This is the shaft that joins a pair of wheels on a 27 g toy car. Two per car make 100,000 a year.

Measure from its middle. It turns in two sheet-metal supports with 2.15 mm holes, 0.8 mm thick, centred at ±15.35 mm. A wheel goes on each end by hand, with its tread centred at ±30 mm. The wheel's bore grips at 1.95 mm over 1.6 mm near the shaft's end. It then closes in a 45° cone down to 1.4 mm, which must stop the shaft with its end at the tread's centre. Collars or a gear are pushed on between wheel and support, at places that the builder sets.

When a child leans on the car, each front wheel takes 15 N. The drive torque is below 0.5 mN m. Expect damp hands and dry classrooms.

The builder sets where the collars sit, so the shaft is a plain rod without shoulders or knurls, 2.0 mm across and 60 mm long. The press fits easily carry a drive torque this small.

Bending decides the material. 15 N at 14.65 mm from the support is about 220 N mm, and over 0.785 mm³ that gives 280 MPa. Soft mild steel would stay bent, so I use hard-drawn C45 wire, without heat treatment.

The wire is held to ±0.015 mm before plating, because the fits depend on it. A header cuts it and points both ends with a 0.3 mm chamfer. The chamfer leads the rod into the tight bores and seats on the wheel's cone. Tumbling takes off the burrs, and nickel keeps rust away.

The part in CadQuery (millimetres):

```python
"""Axle."""

import cadquery as cq

AXLE_D, AXLE_L, AXLE_CHAMFER = 2.0, 60.0, 0.3

result = (
    cq.Workplane("XY")
    .circle(AXLE_D / 2)
    .extrude(AXLE_L / 2, both=True)
    .faces("<Z or >Z")
    .edges()
    .chamfer(AXLE_CHAMFER)
)
```
